An unlit headlamp, round and roughly 5 mm across with a number board on each side, looks rearward over the back edge of an HO tender's deck. The ABS deck is 1.2 mm thick and has a slot of 4.1 × 2.1 mm, its long side fore and aft, centred 5 mm ahead of the rear wall's face. A water hatch begins 5 mm ahead of the slot's centre. A clear lens closes the lamp's front: it has a 2.4 mm stem, 1.2 mm long, and a 3.6 mm flange. The lamp must point straight back without a jig and stand up to handling. We need 50,000 a year.

To aim itself, the lamp stands on an oblong peg of 4 × 2 mm; a round one could turn in the glue. It is moulded in ABS, which cements to the deck.

The housing is 4.4 mm across and 5.4 mm long. It starts 0.2 mm behind the wall's face, so all of it shows past the deck. A 3 mm thick bracket carries it back to a foot of 8.5 × 4.4 mm, which spreads knocks over the deck, ends at the wall's face and stops 1.5 mm short of the hatch.

A 2.5 mm bore takes the lens stem. It runs 4.2 mm deep, beyond what the stem needs, to keep the housing from being a solid lump. The front face stays flat out to 3.7 mm, enough to seat the flange. The mould parts along the lamp's middle, with one slide for the bore. The gate is on the peg's end, out of sight below the deck.

The part in FreeCAD (millimetres):

```python
"""Lamp. Its origin is the root of the oblong peg that aims it, on the deck."""

import math

import FreeCAD as App
import Part
from FreeCAD import Vector

WALL = 1.2
DRAFT = 1
TANK_L = 98
LEAD_IN = 0.3
LAMP_D, LAMP_L, LAMP_X, LAMP_UP, BOARD = 4.4, 5.4, 49.2, 4.7, (4.1, 1.6)
LAMP_PEG_X = 44
LAMP_PEG = (4, 2)
LAMP_FOOT = (8.5, 4.4, WALL)
LAMP_BORE = 2.5

back = LAMP_X - LAMP_PEG_X
lamp = Part.makeCylinder(LAMP_D / 2, LAMP_L, Vector(back, 0, LAMP_UP), Vector(1, 0, 0))
lamp = lamp.makeFillet(
    0.35, [e for e in lamp.Edges if e.CenterOfMass.x > back + LAMP_L - 0.01]
)
boards = Part.makeBox(
    BOARD[0],
    LAMP_D + 0.4,
    BOARD[1],
    Vector(back + 0.3, -(LAMP_D + 0.4) / 2, LAMP_UP - BOARD[1] / 2),
)  # number boards
outline = Part.makePolygon(
    [
        Vector(0, -1.5, 0),
        Vector(back + 0.6, -1.5, 0),
        Vector(back + 4.4, -1.5, LAMP_UP - 1.4),
        Vector(back + 0.3, -1.5, LAMP_UP - 1.4),
        Vector(0, -1.5, 0),
    ]
)
bracket = Part.Face(outline).extrude(Vector(0, 3, 0))
foot = Part.makeBox(
    *LAMP_FOOT, Vector(TANK_L / 2 - LAMP_PEG_X - LAMP_FOOT[0], -LAMP_FOOT[1] / 2, 0)
)
peg = Part.makeBox(*LAMP_PEG, WALL, Vector(-LAMP_PEG[0] / 2, -LAMP_PEG[1] / 2, -WALL))
peg = peg.makeChamfer(LEAD_IN, [e for e in peg.Edges if e.CenterOfMass.z < -WALL + 0.01])
bore_l = LAMP_L - WALL
bore = Part.makeCone(
    LAMP_BORE / 2,
    LAMP_BORE / 2 - bore_l * math.tan(math.radians(DRAFT)),
    bore_l,
    Vector(back + LAMP_L, 0, LAMP_UP),
    Vector(-1, 0, 0),
)

result = lamp.multiFuse([boards, bracket, foot, peg]).cut(bore).removeSplitter()
Part.show(result)
```
